- Insulates the copper of a 400 V winding from the earthed steel core, in every slot of a small motor.
- Slot, measured from the motor's axis: 18.2 to 26 mm, straight sides 6.4 mm apart at the inner end, widening outward by 15° a side; floor corners of 3.5 mm radius.
- The slot is 50 mm long, with sharp stamped edges at both ends.
- Coils enter from the inner side, through a 2 mm mouth. A separate wedge closes that side afterwards.
- The wire needs as much of the slot as possible.
- Hot oil; the winding is varnished in place and may reach 140 °C.
- Twelve in a motor, 36,000 a year.

Thin, tough and heat-proof sheet is what the slot asks for. Aramid paper stands 140 °C and hot oil, and takes varnish. It is cut with a steel-rule die and formed hot, a cheap tool for a part this simple.

The liner is a channel that follows the slot's sides and rounded floor, and is open towards the mouth so the coils can enter. At 0.25 mm thick it takes only half a millimetre from the slot's width.

Wire is most easily damaged where it bends over the core's sharp end. The liner is therefore 56 mm long and stands out 3 mm at each end. That cuff also lengthens the path along the surface from copper to steel.

CAD program (build123d, mm):

```python
"""Slot liner."""

from math import cos, pi, tan
from build123d import *

STACK = 50
SLOTS = 12
TOOTH_W = 3.2
SLOT_TOP = 18.2
SLOT_FLOOR = 26
SLOT_R = 3.5
LINER_T = 0.25
CUFF = 3


def slot_side(x, inset):
    return x, x * tan(pi / SLOTS) - (TOOTH_W / 2 + inset) / cos(pi / SLOTS)


def slot_outline(inset=0):
    """One stator slot on +x, between parallel-sided teeth."""
    side = [slot_side(SLOT_TOP, inset), slot_side(SLOT_FLOOR - inset, inset)]
    with BuildSketch() as slot:
        Polygon(*[(x, -y) for x, y in side], *side[::-1], align=None)
        fillet(slot.vertices().group_by(Axis.X)[-1], SLOT_R - inset)
    return slot.sketch


with BuildPart() as liner:
    with BuildSketch():
        add(slot_outline())
        add(slot_outline(LINER_T), mode=Mode.SUBTRACT)
    extrude(amount=STACK + 2 * CUFF)

result = liner.part
```
